- Job: cover a suction fan inside a robot's body and steer its outgoing air to vents on the left and right.
- Datum: fan axis; z = 0 on the top of the fan's mounting plate, which has a radius of 38.5 mm.
- Impeller: 70 mm across, 25,000 rpm, highest point z 10.7 mm. Air leaves its rim between z 2.5 and 8.5 mm.
- Vents lie toward +x and -x. A battery lies toward +y and a circuit board toward -y; neither may be blown on.
- Screws: four, 2.6 x 10 mm, on a 41.5 mm radius at 100, 165, 280 and 345° from +x. Their heads seat at z 2.5 mm and also hold the plate.
- Room: a cable crosses above z 14 mm.
- Volume: 60,000 a year.

The air must leave on two sides only, so the hood is a round roof with two closed walls. Each wall covers about 90° toward battery or board. On the vent sides twelve slim posts, 2.4 mm wide, carry the roof and leave slots of about 6 mm.

The roof's underside is at z 11.7 mm, 1 mm above the impeller, and it is 1.5 mm thick. Its top at z 13.2 mm stays under the cable.

ABS is enough, since the hood carries almost no load. It is injection moulded and fed in the middle of its roof. Posts and walls hang from the roof with draft, so the mould needs no slides.

Four lugs, 2.5 mm thick, put the screw heads at the given height and clamp hood and plate together. Where a lug falls on an open side, a short piece of wall ties it to the roof.

CAD program (FreeCAD, mm):

```python
"""Fan hood. The top of the mounting plate, z = 0 in the brief, is at z = MOUNT_TOP (53 mm) here."""

from math import radians, sin, tan

import FreeCAD as App
import Part
from FreeCAD import Vector

DRAFT = 0.7
CLEAR = 2.9
MOUNT_R = 38.5
MOUNT_TOP = 53
FAN_SCREW_R, FAN_SCREW_ANGLES, HOOD_LUG = 41.5, (100, 165, 280, 345), 2.5
IMPELLER_R = 35
HOOD_Z, HOOD_T, HOOD_POSTS, BAFFLE_ANGLE = 64.7, 1.5, 28, 90  # shut toward board and battery, open toward the vents

ORIGIN, Z_AXIS = Vector(0, 0, 0), Vector(0, 0, 1)
HEIGHT = HOOD_Z - MOUNT_TOP


def drafted(x0, x1, y):
    """The rectangle x0 to x1, -y to y at HOOD_Z, drawn down to MOUNT_TOP and narrowing on the way."""
    inset = HEIGHT * tan(radians(DRAFT))
    # a wedge tapers along y, so it is made lying down and then stood up
    solid = Part.makeWedge(x0 + inset, MOUNT_TOP, -y + inset, -y, x0,
                           x1 - inset, HOOD_Z, y - inset, y, x1)
    solid.rotate(ORIGIN, Vector(1, 0, 0), 90)
    return solid


hood = Part.makeCylinder(MOUNT_R, HOOD_T, Vector(0, 0, HOOD_Z))
hood = hood.makeChamfer(0.6, [e for e in hood.Edges if e.BoundBox.ZMin > HOOD_Z + HOOD_T - 0.1])

parts = []
post = drafted(MOUNT_R - 2, MOUNT_R - 0.1, 1.2)
for k in range(HOOD_POSTS):
    angle = k * 360 / HOOD_POSTS
    if abs(angle % 180 - 90) > BAFFLE_ANGLE / 2 + 5 and all(abs(angle - a) > 10 for a in FAN_SCREW_ANGLES):
        parts.append(post.rotated(ORIGIN, Z_AXIS, angle))

base = Vector(0, 0, MOUNT_TOP)
wall = Part.makeCone(MOUNT_R + 0.15, MOUNT_R, HEIGHT, base).cut(
    Part.makeCone(MOUNT_R - 1.65, MOUNT_R - 1.8, HEIGHT, base))
reach = (MOUNT_R - 1) * sin(radians(BAFFLE_ANGLE / 2))
parts += drafted(-reach, reach, MOUNT_R + 2).common(wall).Solids

a = Vector(MOUNT_R - 1.2, -3.3, MOUNT_TOP)
b = Vector(FAN_SCREW_R, -3.3, MOUNT_TOP)
c = Vector(FAN_SCREW_R, 3.3, MOUNT_TOP)
d = Vector(MOUNT_R - 1.2, 3.3, MOUNT_TOP)
outline = Part.Wire([
    Part.LineSegment(a, b).toShape(),
    Part.Arc(b, Vector(FAN_SCREW_R + 3.3, 0, MOUNT_TOP), c).toShape(),
    Part.LineSegment(c, d).toShape(),
    Part.LineSegment(d, a).toShape(),
])
lug = Part.Face(outline).extrude(Vector(0, 0, HOOD_LUG))
lug = lug.cut(Part.makeCylinder(CLEAR / 2, HOOD_LUG + 2, Vector(FAN_SCREW_R, 0, MOUNT_TOP - 1)))

for angle in FAN_SCREW_ANGLES:
    if abs(angle % 180 - 90) > BAFFLE_ANGLE / 2:
        pillar = drafted(IMPELLER_R, FAN_SCREW_R, 3.5).rotated(ORIGIN, Z_AXIS, angle)
        parts += pillar.common(wall).Solids
    parts.append(lug.rotated(ORIGIN, Z_AXIS, angle))

result = hood.multiFuse(parts).removeSplitter()
Part.show(result)
```
